A lift carriage has a welded side frame on each side of its back plate. This part is the frame's vertical member.

- It stands against the front of a flat steel back plate, 20 mm thick.
- Datum: the top face of the lower arm, a 60 x 120 mm tube with 4 mm walls that runs forward from the plate. The upright stands on it.
- A top tube of the same section runs forward above; its underside is 520 mm over the datum.
- A diagonal brings up to 6 kN of vertical load into the top tube, 220 mm in front of the plate.
- All neighbours are steel and are joined to it permanently; its ends will be closed.
- Dry indoor use, painted. 24 a year.

The two tubes leave a gap of 520 mm, so that is the length, with both ends sawn square. I use the neighbours' own section, 60 x 120 x 4 in S355. The side faces then lie flush, and the shop stocks one tube for the upright and its neighbours.

The long side of the section points forward, in the plane of the load. If the upright alone took the corner moment, it would see 6 kN x 0.22 m = 1.3 kNm on a section modulus of about 40 cm³, or 33 MPa. The back plate shares that load.

Both ends are welded shut, so a 6 mm vent at mid-height in one side wall lets the hot air out. The sawn ends are deburred to 0.2 mm before welding.

The model, in build123d:

```python
"""Upright."""

from build123d import *

TUBE_W, TUBE_H, TUBE_T, VENT = 60, 120, 4, 6
TUBE_EDGE = 0.2  # the round on a deburred end
ARM_Z = 330
TOP_TUBE_Z = 970
UPRIGHT_L = TOP_TUBE_Z - ARM_Z - TUBE_H
UP = (Align.CENTER, Align.CENTER, Align.MIN)
CUT = Mode.SUBTRACT


def barrel(d, start, end, mode=Mode.ADD, on=Plane.XY, at=((0, 0),)):
    """Cylinders in the open part, square to a plane."""
    with Locations(*[on.location * Pos(u, v, start) for u, v in at]):
        Cylinder(d / 2, end - start, align=UP, mode=mode)


w = TUBE_W
h = TUBE_H
wall = TUBE_T
length = UPRIGHT_L
start = 0
end = 0

with BuildPart() as p:
    with BuildSketch(Plane.XY.offset(-h)):
        RectangleRounded(w, h, 2 * wall)
        RectangleRounded(w - 2 * wall, h - 2 * wall, wall, mode=CUT)
    extrude(amount=length + 2 * h)
    split(bisect_by=Plane.XY.rotated((start, 0, 0)), keep=Keep.TOP)
    split(bisect_by=Plane(Location((0, 0, length), (end, 0, 0))), keep=Keep.BOTTOM)
    fillet([edge for face in p.faces() if face.inner_wires() for edge in face.outer_wire().edges()], TUBE_EDGE)
    barrel(VENT, -w / 2, 0, CUT, Plane.YZ, [(0, length / 2)])

result = p.part
```
